A motor's leads rise from its housing into the terminal box on top through one passage, and must not chafe there or pull on their ends when the machine shakes. Taking the inside of the box's floor as datum, the floor is 3.5 mm thick, plus a land of 0.8 mm under it that rests on the housing, with a hole through both that widens to 21 mm at the top, and the housing's M20 × 1.5 thread starts 4.3 mm down in a wall about 6 mm thick. The leads arrive with plugs on, the largest 14 × 6.5 mm, and a rubber bush, 16.8 mm across with a 19 mm collar, is then pressed in round them from above; 3,000 sets a year.

The largest plug measures 15.4 mm across its corners, so the bore is 16 mm. That also squeezes the 16.8 mm bush, which closes it round the leads.

With an M20 thread outside, only about 1 mm of wall remains. Brass suits that: it cuts cleanly at this wall, doesn't rust and leaves no sharp burr. The nipple is turned from hexagon bar, so the 24 mm head for the spanner needs no milling. The head is 3 mm high and rests about 1.5 mm wide beyond the hole, even at its flats.

A relief of 18 mm runs 3 mm down from the head, inside the floor, so the thread can be cut to a clean end. The shank is 10 mm long. It engages the housing by 5.7 mm and ends about level with the wall's inner side.

Both mouths are eased by 0.5 mm, so that plugs and leads slide over them without being cut.

The part in build123d (millimetres):

```python
"""Lead nipple. M20 x 1.5, with eased mouths for the leads; its origin lies under the head."""

from build123d import *

NIPPLE_D = 20
NIPPLE_L = 10
NIPPLE_AF = 24
NIPPLE_HEAD = 3
NIPPLE_BORE, NIPPLE_EASE, NIPPLE_RELIEF_D, NIPPLE_RELIEF_W = 16, 0.5, 18, 3  # the plugs pass its bore


def section(*points):
    """Half the section of a round piece, through points (radius, z)."""
    with BuildSketch(Plane.XZ) as half:
        Polygon(*points, align=None)
    return half.sketch


out, bore, relief, ease = NIPPLE_D / 2, NIPPLE_BORE / 2, NIPPLE_RELIEF_D / 2, NIPPLE_EASE
with BuildPart() as nipple:
    with BuildSketch():
        RegularPolygon(NIPPLE_AF / 2, 6, major_radius=False)
    extrude(amount=NIPPLE_HEAD)
    revolve(section((0, -NIPPLE_L), (out - 1, -NIPPLE_L), (out, 1 - NIPPLE_L), (out, -NIPPLE_RELIEF_W), (relief, -NIPPLE_RELIEF_W),
                    (relief, 0), (0, 0)), Axis.Z)
    revolve(section((0, -NIPPLE_L), (bore + ease, -NIPPLE_L), (bore, ease - NIPPLE_L), (bore, NIPPLE_HEAD - ease),
                    (bore + ease, NIPPLE_HEAD), (0, NIPPLE_HEAD)), Axis.Z, mode=Mode.SUBTRACT)

result = nipple.part
```
